Inside each wheel hub of an orchard carrier, a gearmotor must be held in a steel drum of 320 mm bore. The drum's outboard rim lies 128 mm inboard of the tyre's middle plane. The gearbox comes from the inboard side. It has a 200 mm pilot that passes outboard, a flange 270 mm across and eight M10 threads on a 240 mm circle. The part between them takes 10.7 kN of wheel load on a bump, acting in the tyre's middle plane, and 1600 N m of peak drive torque. Eight are needed a year.

This is a ring that joins a round flange to a round drum. Laser-cut S235 plate does it, welded in at the drum's rim.

The wheel load acts about 132 mm from the plate and bends it with 1.4 kN m. Only the 25 mm of ring between flange and drum is free to flex. At 8 mm thick it sees about 41 MPa at the drum (17.5 N per mm of edge, on a 25 mm lever). Torque puts 1600 / 0.12 / 8 = 1.7 kN on each bolt, which friction between the clamped faces of flange and plate carries.

The outside is 319.7 mm, so that it slips into the drum. Welding pulls the bore out of round, so the 200 mm pilot is milled afterwards, in line with the drum. A ring cut at 200 mm would leave nothing to mill. The laser therefore cuts the bore at 196 mm, which leaves 2 mm a side, and the chamfer is cut after the milling. The program draws both states: `blank` goes to the laser, and `result` is the ring as milled, which lets the gearbox through. A 1 mm chamfer on the inboard edge leads the gearbox in. The bolt holes are 11 mm, because the pilot does the centring.

The part in FreeCAD (millimetres):

```python
"""Motor plate."""

import FreeCAD as App
import Part
from FreeCAD import Vector
from math import cos, radians, sin

UP = Vector(0, 0, 1)
SHEET = 3
CLEAR = {3: 3.4, 5: 5.5, 6: 6.6, 8: 9, 10: 11, 12: 13.5}
DRUM_D = 326
DRUM_TO = -128
MOTOR_PLATE_T = 8
DRIVE_PILOT = 200
MILLING = 2  # left on each side of the bore by the laser
DRIVE_PCD = 240


def ring(d, count, z, start=0):
    return [Vector(d / 2 * cos(a), d / 2 * sin(a), z) for a in (radians(start + 360 * k / count) for k in range(count))]


DRIVE_BOLTS = ring(DRIVE_PCD, 8, DRUM_TO, start=22.5)


def disc(radius):
    """A disc as thick as the plate, in the plate's place."""
    return Part.makeCylinder(radius, MOTOR_PLATE_T, Vector(0, 0, DRUM_TO - MOTOR_PLATE_T))


def holes(d, spots, depth=14):
    return [Part.makeCylinder(d / 2, depth, spot, -UP) for spot in spots]


# as the laser cuts it
blank = disc(DRUM_D / 2 - SHEET - 0.15).cut(disc(DRIVE_PILOT / 2 - MILLING))
for hole in holes(CLEAR[10], DRIVE_BOLTS):
    blank = blank.cut(hole)

# bore and chamfer are milled after welding
part = blank.cut(disc(DRIVE_PILOT / 2))
bore_edges = [e for e in part.Edges
              if isinstance(e.Curve, Part.Circle)
              and abs(e.Curve.Radius - DRIVE_PILOT / 2) < 1e-4
              and abs(e.CenterOfMass.z - (DRUM_TO - MOTOR_PLATE_T)) < 1e-4]
part = part.makeChamfer(1, bore_edges)

result = part
Part.show(result)
```
